The shaft of a servo motor, 18 Nm peak at 5600 rpm, with a belt pulling 600 N at the middle of its end. Stations run rearward from the motor's mounting face, in mm.

- Shaft end: 19 j6, −40 to 0; key 6 × 6 × 32; M6 thread, 16 deep.
- Seal lip: on 25, between 5 and 13.
- Front bearing: 25 × 52 × 15, at 18 to 33, held by a 1.2 circlip in front.
- Rotor cores with a ring at each end: bore 26, at 37.5 to 110.5, the cores lightly pressed, the aluminium rings shrunk on with 0.07; key 3 × 3 × 56 at the middle.
- Rear bearing: 15 × 35 × 11, from 133.
- Resolver rotor: bore 9.52, at 154 to 170; key 3 × 3 × 10; 1.6 washer and M8 × 1 nut.
- Cores, rings, rear bearing and resolver go on from behind.
- 4,000 a year.

C45 is strong enough here and hardens well, which the seal needs. The shaft is turned between chuck and tailstock, its keyways are milled, the seal's track is induction-hardened, and the seats are ground.

The order of fitting sets the steps. From a 31 mm collar, the diameters fall rearward: 26, 20, 15, 14, 9.5 and 8. The rear bearing and the resolver slide freely to their seats; the cores and rings share one, and grip along it unless they go on warm. The front bearing has to pass the seal's track. If that were as thick as the bearing's seat, 25.005 mm, the bearing would be pressed over all of it and could score it. So the track is ground to 24.95 mm, from the chamfer to the circlip's groove, and the bearing slides freely over it; the seal still runs well on that. The collar stops the front bearing on one side and the front ring on the other.

Grinding reliefs at four shoulders let the wheel finish the shaft end, both bearing seats and the cores' seat. The one where the shaft end begins is 18.4 mm across. The belt bends it with 600 × 20 / 612 = 20 MPa, and 18 Nm adds 15 MPa of shear; both are low for C45.

All three keyways lie on one side, so they are milled in one clamping. The front centre is cut into the mouth of the M6 thread.

CAD program (CadQuery, mm):

```python
"""Shaft."""

from math import radians, tan
import cadquery as cq


def lean(depth, angle):
    """How far a slope at this angle, in degrees, moves over a depth."""
    return depth * tan(radians(angle))


LEAD = 0.5  # lead-in chamfers
CORE_PRESS = 0.02
FRONT_BEARING, FRONT_BEARING_AT = (25, 52, 15), 18
REAR_BEARING, REAR_BEARING_AT = (15, 35, 11), 133
BEARING_GRIP = 0.005
FRONT_SHOULDER = FRONT_BEARING_AT + FRONT_BEARING[2]
CIRCLIP_GROOVE_D = 23.9
CIRCLIP_GROOVE_W = 1.3
SEAL_TRACK_D = 24.95  # the front bearing slides over it; within h11 for the seal
PITCH = {2.5: 0.45, 3: 0.5, 4: 0.7, 5: 0.8, 6: 1, 8: 1}
THREAD_DEPTH = {2.5: 6.5, 3: 7, 4: 9.5, 5: 10.5, 6: 16}
STACK_AT = 42.5
STACK = 63
STACK_END = STACK_AT + STACK
CORE_BORE = 26
RING_W = 5
SHAFT_D, SHAFT_L = 19, 40
KEY_W, KEY_L, KEYWAY_DEPTH, KEY_GRIP = 6, 32, 3.5, 0.02  # keyway 6 P9
SMALL_KEY_W = 3
CORE_KEY_L = 56
RESOLVER_KEY_L = 10
SMALL_KEYWAY_DEPTH = 1.8
COLLAR_D, REAR_SHOULDER_D, RESOLVER_SHOULDER_D, SHAFT_END = 31, 20, 14, 183
RESOLVER_BORE = 9.52
RESOLVER_AT = 154
RESOLVER_L = 16


def half_section(points):
    """A closed outline of (radius, z) points, to be revolved."""
    return cq.Workplane("XZ").polyline(points).close()


def bore(points):
    """The half section of a round solid whose outside runs through the points."""
    return half_section([(0, points[0][1]), *points, (0, points[-1][1])])


def drill_depth(d, depth=None):
    return (depth or THREAD_DEPTH[d]) + 3 * PITCH[d]


def tapped_hole(d, depth=None):
    """A blind thread toward +z, with the core hole beyond it."""
    core, depth, deep = (d - PITCH[d]) / 2, depth or THREAD_DEPTH[d], drill_depth(d, depth)
    return half_section([(0, 0), (d / 2, 0), (d / 2, depth), (core, depth), (core, deep), (0, deep + lean(core, 20))]).revolve()


CORE_SEAT = (STACK_AT - RING_W, STACK_END + RING_W)
NUT_D = 8
RESOLVER_END = RESOLVER_AT + RESOLVER_L
_end, _front, _rear = SHAFT_D / 2, (FRONT_BEARING[0] + BEARING_GRIP) / 2, (REAR_BEARING[0] + BEARING_GRIP) / 2
_core, _resolver = (CORE_BORE + CORE_PRESS) / 2, (RESOLVER_BORE - 0.02) / 2
_track, _step = SEAL_TRACK_D / 2, FRONT_BEARING_AT - CIRCLIP_GROOVE_W / 2  # the step up to the bearing's seat falls in the circlip's groove
SHAFT_FRONT = [(_end - 0.8, -SHAFT_L), (_end, 0.8 - SHAFT_L), (_end, 0), (_track - 0.6, 0), (_track, 1.5), (_track, _step), (_front, _step), (_front, FRONT_SHOULDER),
               (COLLAR_D / 2, FRONT_SHOULDER), (COLLAR_D / 2, CORE_SEAT[0])]
SHAFT_REAR = [(_core, CORE_SEAT[0]), (_core, CORE_SEAT[1]), (_core - LEAD, CORE_SEAT[1] + 3 * LEAD), (REAR_SHOULDER_D / 2, CORE_SEAT[1] + 3 * LEAD),
              (REAR_SHOULDER_D / 2, REAR_BEARING_AT), (_rear, REAR_BEARING_AT), (_rear, REAR_BEARING_AT + REAR_BEARING[2]),
              (RESOLVER_SHOULDER_D / 2, REAR_BEARING_AT + REAR_BEARING[2] + 3 * LEAD), (RESOLVER_SHOULDER_D / 2, RESOLVER_AT), (_resolver, RESOLVER_AT),
              (_resolver, RESOLVER_END - 3), (_resolver - LEAD, RESOLVER_END - 2.5), (NUT_D / 2, RESOLVER_END - 2.25), (NUT_D / 2, SHAFT_END - 0.7), (NUT_D / 2 - 0.7, SHAFT_END)]
SHAFT_GROOVES = [(SHAFT_D - 0.6, -2, 2), (CIRCLIP_GROOVE_D, FRONT_BEARING_AT - CIRCLIP_GROOVE_W, CIRCLIP_GROOVE_W), (FRONT_BEARING[0] - 0.6, FRONT_SHOULDER - 2, 2),
                 (CORE_BORE - 0.6, CORE_SEAT[0], 1.3), (REAR_BEARING[0] - 0.6, REAR_BEARING_AT, 2), (6.5, RESOLVER_END - 2.5, 2)]
CENTRE_SINK_D, REAR_CENTRE_D = 8, 3
KEYS = [(KEY_W, KEY_L, KEYWAY_DEPTH, _end, -SHAFT_L / 2), (SMALL_KEY_W, CORE_KEY_L, SMALL_KEYWAY_DEPTH, _core, STACK_AT + STACK / 2),
        (SMALL_KEY_W, RESOLVER_KEY_L, SMALL_KEYWAY_DEPTH, _resolver, RESOLVER_AT + 1.5 + RESOLVER_KEY_L / 2)]
KEYWAYS = [cq.Plane(origin=(r - depth, 0, z), xDir=(0, 0, 1), normal=(1, 0, 0)) for _, _, depth, r, z in KEYS]

shaft = bore(SHAFT_FRONT + SHAFT_REAR).revolve()
for d, z, width in SHAFT_GROOVES:
    shaft = shaft.cut(half_section([(d / 2, z), (COLLAR_D, z), (COLLAR_D, z + width), (d / 2, z + width)]).revolve())

front_sink = half_section([(0, 0), (CENTRE_SINK_D / 2, 0), (0, CENTRE_SINK_D / 2 / tan(radians(30)))]).revolve()
shaft = shaft.cut(tapped_hole(6).translate((0, 0, -SHAFT_L))).cut(front_sink.translate((0, 0, -SHAFT_L)))
rear_centre = half_section([(0, SHAFT_END), (REAR_CENTRE_D / 2, SHAFT_END), (0, SHAFT_END - REAR_CENTRE_D / 2 / tan(radians(30)))]).revolve()
shaft = shaft.cut(rear_centre)

for floor, (width, length, *_) in zip(KEYWAYS, KEYS):
    shaft = shaft.cut(cq.Workplane(floor).slot2D(length, width - KEY_GRIP).extrude(width))

result = shaft
```
